- Closes the latch mechanism of a DC isolator. On one side is an earthed metal cup, on the other a stack of contacts at up to 1,100 V.
- Datum: shaft axis in the plane of the cup's rim, mm.
- Cup: 64 x 64 outside, corners R5.
- Two M4 screws at (0, ±27) clamp lid and stack to the cup.
- A latch wheel lies 0.2 below the rim and must be kept in; its nose, 11.7 across, ends 2.8 above the rim, and a shaft 6 square runs on from it to the contacts.
- Two pawl pins of 4 at (16, ±15) stand out of the cup and need support at this end.
- A coil spring, 6.3 across, lies parallel to y at x 26, its top 15.7 below the rim. Nothing else keeps it from rising.
- Quantity: 40,000 a year, two per inverter.

One moulding can insulate, support the pins and hold the spring down, where a metal lid would bring earth closer to the contacts and need a separate spring keeper. Glass-filled, flame-retardant PBT is stiff enough and stays true in size. It is injection moulded and gated at the edge.

The plate matches the cup at 64 x 64 and is 3 thick. A 12 hole passes the wheel's nose with 0.3 of play. The pins run in 4.1 holes, so each is held at both ends and cannot lean under the pawl's load. Two 4.5 holes pass the clamping screws.

A rib 12 wide reaches 15.4 down into the cup and ends 0.3 above the spring. It keeps the spring in place without rubbing on it. The rib is 1.8 thick at the root and leans in by 1° a side, so that it leaves the mould.

The model, in CadQuery:

```python
"""Switch lid."""

import cadquery as cq

DRAFT = 1
CAST = 3
TIGHT_R = 0.5
CLEAR = {3: 3.4, 4: 4.5, 5: 5.5, 6: 6.6}
SWITCH_SIZE, SWITCH_R, MECHANISM_H, LID_T = 64, 5, 25, 3
SHAFT_PLAY = 0.1
SLIDE_PLAY = 0.3
NOTCH_R = 13
PAWL_L = 16
PAWL_W = 4
PAWL_TAIL = 10
PAWL_PIN = 4
PAWL_Y = NOTCH_R + PAWL_W / 2
PAWL_PINS = [(PAWL_L, -PAWL_Y), (PAWL_L, PAWL_Y)]
SPRING_X = PAWL_L + PAWL_TAIL
SPRING_D = 6.3
TIE_SPOTS = [(0, -27), (0, 27)]
JOURNAL_D = 12

# keeps the pawls' spring down
rib = (
    cq.Workplane("XY")
    .center(SPRING_X, 0)
    .slot2D(12, 1.8, 90)
    .extrude(CAST + SPRING_D + SLIDE_PLAY - MECHANISM_H, taper=DRAFT)
)

lid = (
    cq.Workplane("XY")
    .box(SWITCH_SIZE, SWITCH_SIZE, LID_T, centered=(True, True, False))
    .edges("|Z")
    .fillet(SWITCH_R)
    .union(rib)
    # the foot of the rib
    .edges(cq.selectors.BoxSelector((SPRING_X - 2, -7, -0.1), (SPRING_X + 2, 7, 0.1)))
    .fillet(TIGHT_R)
)

lid = (
    lid.faces(">Z")
    .workplane(origin=(0, 0, LID_T))
    .hole(JOURNAL_D)
    .pushPoints(TIE_SPOTS)
    .hole(CLEAR[4])
    .pushPoints(PAWL_PINS)
    .hole(PAWL_PIN + SHAFT_PLAY)
)

result = lid
```
